- One pattern of handle serves two places in a coating chamber: two on the lid and two on each of six stacked trays. That is 14 a machine, 350 a year.
- Lid: a 3 mm stainless dome of 480 mm outside radius. The handles stand upright, 180 mm to each side of its centre. The dome holds vacuum, so no leak may remain.
- Trays: 2.5 mm stainless sheet, 360 mm across. The handles stand 158 mm to each side of the centre. The next tray's underside is 90 mm above this one's. On all but the lowest tray, a locating peg of the tray below comes up through the sheet under the middle of each handle, 165 mm from the centre, and stands 5.5 mm above it. A circle of at least 300 mm must stay free between the handles for parts.
- Holes in dome and trays will be drilled to suit.
- Load: the lid weighs 12 kg, and one handle may briefly take all 120 N. A loaded tray weighs 6 kg.
- On the trays, polymer film grows on the handles and is peeled off.

A hand has to fit under it, yet on a tray every millimetre of thickness takes room from the parts. I bend it from 8 mm 304 rod into a plain U, with two bends of 14 mm centre-line radius. Round rod has no corners to hold film, and it is electropolished after welding.

- **Width:** the legs are 96 mm apart on centre, which leaves 88 mm for the fingers.
- **Strength:** with 120 N at mid-span, taken as a simple beam, 120 × 96 / 4 = 2,880 N mm. Over 50.3 mm³ that is 57 MPa, well below the yield of 304.
- **Height:** 44 mm from leg end to the bar's centre. With its legs flush under a tray, it leaves 37.5 mm for the fingers, 32 mm over the locating peg, and 42 mm below the next tray. On the dome the legs can pass right through for a tight weld and still leave about 31 mm.
- **Free circle:** 2 × (158 − 4) = 308 mm.

The part in OpenSCAD (millimetres):

```openscad
// Handle.

$fn = 96;

HANDLE_W = 96;
HANDLE_D = 8;
HANDLE_BEND_R = 14;
HANDLE_LEG = 44;

eps = 0.01;

module leg() {
    translate([0, HANDLE_W / 2, -HANDLE_LEG])
        cylinder(d = HANDLE_D, h = HANDLE_LEG - HANDLE_BEND_R + eps);
}

// quarter torus from the top of the leg to the end of the grip
module bend() {
    translate([0, HANDLE_W / 2 - HANDLE_BEND_R, -HANDLE_BEND_R])
        rotate([90, 0, 90])
            rotate_extrude(angle = 90)
                translate([HANDLE_BEND_R, 0])
                    circle(d = HANDLE_D);
}

module grip() {
    length = HANDLE_W - 2 * HANDLE_BEND_R + 2 * eps;
    rotate([90, 0, 0])
        cylinder(d = HANDLE_D, h = length, center = true);
}

module handle() {
    union() {
        grip();
        for (side = [0, 1])
            mirror([0, side, 0]) {
                leg();
                bend();
            }
    }
}

handle();
```
